Three identical columns join a lifting carriage inside a small robot to the load plate above its cover. They rise and fall with the load.

What the column has to meet, measured from its seat on the carriage:

- Lower end: a square pocket, 20.5 mm wide with 2 mm corner radii and 3 mm deep. One central M5 screw from below reaches 13 mm into the column.
- Upper end: the load plate's underside, 147 mm above the seat. A 21 mm square collar surrounds the end; one central M5 screw reaches 11 mm in.
- On its way it passes a 25 mm square hole in the cover and a rubber lip with a 21.6 mm square window.
- Worst load on one column: 660 N of push, or 390 N of pull, when the load stands off centre and the robot brakes hard.
- It must not turn in its seats.
- Visible, indoors. 600 a year.

Square seats at both ends ask for a square column, and a central screw at each end asks for a core to tap. Stock 20 x 20 mm slotted profile in 6063-T6 has both, so the part is a saw cut and two threads.

It is cut to 147 mm. The 4.2 mm core is tapped M5, 16 mm deep from each end, which takes the 13 and 11 mm of screw with room to spare. The square section stops it turning, with 0.5 mm of play in the lower pocket and 1 mm in the collar.

Some 170 mm² of metal is left in the section at the threads, so 660 N gives 3.9 MPa. The 390 N pull goes through the upper M5 screw's 11 mm of thread.

Black powder coat covers it, as it stays in view. The four slots run the full length; they come with the stock.

CAD program (build123d, mm):

```python
"""Post."""

from build123d import *

HEIGHT = 310
PLATE_T = 5
PLATE_UNDER_Z = HEIGHT - PLATE_T
POST = 20
POST_SEAT_DEPTH = 3
POST_CORE = 4.2
POST_THREAD = 16
NUT_Z = 143
NUT_FLANGE_T = 8
CARRIAGE_Z, CARRIAGE_T = NUT_Z + NUT_FLANGE_T, 10
CARRIAGE_TOP_Z = CARRIAGE_Z + CARRIAGE_T
POST_Z = CARRIAGE_TOP_Z - POST_SEAT_DEPTH


def post_section():
    """The 20 x 20 profile with four slots of 6."""
    h = POST / 2
    side = [(h, 1.5 - h), (h, -3.1), (h - 1.8, -3.1), (h - 1.8, -5.5), (6.6, -5.5), (3.9, -2.8)]
    side += [(x, -y) for x, y in reversed(side)]
    return [(c * x - s * y, s * x + c * y) for c, s in ((1, 0), (0, 1), (-1, 0), (0, -1)) for x, y in side]


length = PLATE_UNDER_Z - POST_Z
with BuildPart() as post:
    with BuildSketch():
        Polygon(*post_section(), align=None)
        Circle(POST_CORE / 2, mode=Mode.SUBTRACT)
    extrude(amount=length)
    with Locations((0, 0, 0), (0, 0, length)):
        Hole(5 / 2, POST_THREAD)

result = post.part
```
